A battery module's upper power socket floats so that it can align with the next module. It must stay connected to a fixed joint nearby. Origin: the fixed bolt's centre, on top of its aluminium tab; x points to the socket.

- Fixed joint: M6, with a washer 14 mm in diameter.
- Floating joint: M6 at x 38. The socket's flat tail faces down at z 3, inside a plastic box from x 28 to 48, which is entered through slots 20.6 mm wide and 3.6 mm high.
- The socket moves 1.5 mm each way sideways and 1.6 mm up and down, and should be free to do so.
- 100 A continuous, at no more than 2 A/mm².
- The tab and its plastic seat end at x 8.5. Below, 50 mm are free between them and the box.
- The moving part must be insulated.
- 22,000 a year.

A straight solid bar across 38 mm would hold the socket still. I need copper that bends, and more length than the gap offers.

The bar is a pack of six 0.5 mm foils, 20 mm wide. Its 60 mm² carries 1.7 A/mm². Loose foils bend with 6 × 0.5³/3³ = 1/36 of the stiffness of solid copper. Only the ends are press welded solid, drilled 6.6 mm and tinned, so that the bolts clamp firm metal.

Between the joints the pack drops into a U, 35 mm deep with its legs 10 mm apart. The legs stand at x 13 and 23, clear of the washer and the tab. With its sleeve the far leg ends at x 25, 3 mm from the box, which is twice the sideways float.

A soft silicone sleeve, 0.5 mm thick, insulates the loop and bends with it. It runs from x 8.5, where the tab ends, to x 28, where its soft edge meets the box. A shorter one, from x 10 to 26, would leave moving copper bare for 1.5 mm beside the tab and 2 mm before the box. The sleeve is pushed back a little while the bar is bolted to the tab, so that the joint clamps no silicone. The far end runs through both slots of the box, so the bar also keeps the socket in.

CAD program (FreeCAD, mm):

```python
"""Negative bar. A pack of foils, welded solid and tinned only at its ends. In its loop they stay bare and loose in a soft silicone sleeve, so that the socket floats. The sleeve is drawn as one with them.
Drawn in the module's frame, in which the brief's origin lies at (200, -18, 112)"""

import math
import FreeCAD as App
import Part
from FreeCAD import Vector

PITCH = 133
CLEAR = {3: 3.4, 4: 4.5, 5: 5.5, 6: 6.6, 16: 17.5}  # ISO 273 clearance holes
CELL_T = 50
TERMINAL_Y = 55
CELLS = 8
CELL_GAP = 2
CELL_PITCH = CELL_T + CELL_GAP
ROW_HALF = (CELLS * CELL_PITCH - CELL_GAP) / 2
BLOCK_X, BLOCK_Y, ROW_Y = -36, 12, 85
INNER_Y = ROW_Y - TERMINAL_Y
SEAT_X = ROW_HALF + 29
TAB_END = 8.5
CONN_X = 238
SERIES_Y = BLOCK_Y - INNER_Y
BAR_T = 3
BAR_W = 16
SOCKET_BAR_W = 20
JACKET_T = 0.5
SOCKET_BACK = -18
BOX_W = 20


def strip(points, t, r=None):
    """The section of sheet t thick along a centre line in XZ, bent with inner radius r."""
    mean = (t if r is None else r) + t / 2
    points = [Vector(x, 0, z) for x, z in points]
    ways = [(b - a).normalize() for a, b in zip(points, points[1:])]
    lefts = [Vector(-w.z, 0, w.x) for w in ways]
    edges, ends = [], []
    for side in (t / 2, -t / 2):
        first = last = points[0] + lefts[0] * side
        for k, corner in enumerate(points[1:-1]):
            turn = math.atan2(lefts[k].dot(ways[k + 1]), ways[k].dot(ways[k + 1]))
            radius = math.copysign(mean, turn)
            centre = corner - ways[k] * (mean * math.tan(abs(turn) / 2)) + lefts[k] * radius
            normals = (lefts[k], (lefts[k] + lefts[k + 1]).normalize(), lefts[k + 1])
            arc = [centre + n * (side - radius) for n in normals]
            edges += [Part.LineSegment(last, arc[0]).toShape(), Part.Arc(*arc).toShape()]
            last = arc[2]
        ends.append((first, points[-1] + lefts[-1] * side))
        edges.append(Part.LineSegment(last, ends[-1][1]).toShape())
    edges += [Part.LineSegment(a, b).toShape() for a, b in zip(*ends)]
    return Part.Face(Part.Wire(Part.sortEdges(edges)[0]))


def bar(section, width):
    """A section in XZ, extruded to a width about SERIES_Y."""
    return section.translated(Vector(0, SERIES_Y - width / 2, 0)).extrude(Vector(0, width, 0))


LAP, SOCKET_LAP = BAR_W / 2, BOX_W / 2
ON_SOCKET, TAB_BOLT_X = PITCH + SOCKET_BACK - BAR_T / 2, BLOCK_X + SEAT_X
DROP_X, LOOP_W, LOOP_Z = TAB_BOLT_X + 13, 10, ON_SOCKET - 35

loop = [(DROP_X, ON_SOCKET), (DROP_X, LOOP_Z), (DROP_X + LOOP_W, LOOP_Z), (DROP_X + LOOP_W, ON_SOCKET)]
side, half = [(TAB_BOLT_X - LAP, ON_SOCKET), *loop, (CONN_X + SOCKET_LAP, ON_SOCKET)], SOCKET_BAR_W / 2 + JACKET_T
pack = bar(strip(side, BAR_T), SOCKET_BAR_W)
for x in (TAB_BOLT_X, CONN_X):
    pack = pack.cut(Part.makeCylinder(CLEAR[6] / 2, PITCH, Vector(x, SERIES_Y, 0)))

sleeve = bar(strip(side, BAR_T + 2 * JACKET_T, BAR_T - JACKET_T), 2 * half)
start, end = TAB_BOLT_X + TAB_END, CONN_X - SOCKET_LAP  # from the tab's end to the socket's box, so that no moving copper is bare
sleeve = sleeve.common(Part.makeBox(end - start, 4 * half, PITCH, Vector(start, SERIES_Y - 2 * half, 0)))

result = sleeve.fuse(pack).removeSplitter()
Part.show(result)
```
